- End cap of a motorised swivel joint. It holds the rear bearing, a brake and a circuit board.
- Datum: joint axis and the housing's end face. The housing is 102 mm outside and 85 mm inside, with four M4 threads on a 94 mm circle at 45 degrees.
- Bearing 35 x 47 x 7, its outer ring starting level with the end face; radial load 560 N.
- Brake below the cap: 84 mm across, 5 Nm, three M4 threads on a 70 mm circle at 30, 150 and 270 degrees.
- Board above, on three M3 spacers on a 74 mm circle at 0, 120 and 240 degrees.
- Two 4 mm leads pass at radius 35, at +60 and -60 degrees. Their plugs, 8 x 6 mm in section, must go through; rubber seals follow.
- 40 a year.

Bearing seat and locating spigot must run true to each other, so this is a turned part, in 6061 aluminium. The hole patterns are then drilled and tapped in a jig.

The plate is 102 mm across and 5 mm thick. A spigot 2 mm deep enters the housing's 85 mm bore with 0.08 mm of play and centres the bearing. The bearing is 7 mm wide, so a collar of 56 mm rises 2 mm above the plate and supports the ring over its full width. The seat is 0.015 mm tight, and a lip with a 44 mm bore stops the ring.

The brake hangs from three 4.5 mm through holes, where plate and spigot together are 7 mm thick. At a 35 mm radius 5 Nm puts only 48 N on each screw. The cap itself seats on the housing alone.

The lead holes are 12 mm, because the plug's section measures 10 mm corner to corner.

The part in OpenSCAD (millimetres):

```openscad
// Pan cap. The brake hangs under it, so that it seats on the housing alone.
// Z is the joint's axis and points to the board; the housing's end face lies at Z = 64.

$fn = 192;

REAR_BEARING = [35, 47, 7];
HOUSING_END = 64;
HOUSING_D = 102;
HOUSING_PCD = 94;
STATOR_D = 85;
END_CAP_T = 5;
THIN_GRIP = 0.015;
BRAKE_PCD = 70;
DRIVER_PCD = 74;
LEAD_R = 35;
LEAD_SEAL_D = 12;
LEAD_ANGLE = 60;
RING_NUT_Z = HOUSING_END + REAR_BEARING[2];
CLEAR_M4 = 4.5;
eps = 0.01;

// Points on a pitch circle.
function ring(pcd, count, first = 0) =
    [for (k = [0 : count - 1]) pcd / 2 * [cos(first + k * 360 / count), sin(first + k * 360 / count)]];

module holes(d, span, spots) {
    for (p = spots)
        translate([p[0], p[1], span[0] - eps])
            cylinder(d = d, h = span[1] - span[0] + 2 * eps);
}

CAP_SCREWS = ring(HOUSING_PCD, 4, 45);
DRIVER_SCREWS = ring(DRIVER_PCD, 3);
BRAKE_SCREWS = ring(BRAKE_PCD, 3, 30);
LEAD_SPOTS = ring(2 * LEAD_R, 3, -LEAD_ANGLE);
BRAKE_LEAD_AT = LEAD_SPOTS[0];
LEAD_AT = LEAD_SPOTS[1];

module joint_cap(leads) {
    seat = (REAR_BEARING[1] - THIN_GRIP) / 2;
    spigot = STATOR_D / 2 - 0.04;
    r = HOUSING_D / 2;
    top = HOUSING_END + END_CAP_T;

    difference() {
        rotate_extrude()
            polygon([
                [seat - 1.5, HOUSING_END - 2],
                [spigot - 0.4, HOUSING_END - 2],
                [spigot, HOUSING_END - 1.6],
                [spigot, HOUSING_END],
                [r, HOUSING_END],
                [r, top - 0.4],
                [r - 0.4, top],
                [seat + 4.5, top],
                [seat + 4.5, RING_NUT_Z],
                [seat + 0.4, RING_NUT_Z],
                [seat, RING_NUT_Z - 0.4],
                [seat, HOUSING_END],
                [seat - 1.5, HOUSING_END]
            ]);
        holes(CLEAR_M4, [HOUSING_END, top], CAP_SCREWS);
        holes(3, [HOUSING_END - 2, top], DRIVER_SCREWS);
        holes(LEAD_SEAL_D, [HOUSING_END - 2, top], leads);  // a lead's plug, 8 x 6 in section, passes end on
    }
}

difference() {
    joint_cap([LEAD_AT, BRAKE_LEAD_AT]);
    holes(CLEAR_M4, [HOUSING_END - 2, HOUSING_END + END_CAP_T], BRAKE_SCREWS);
}
```
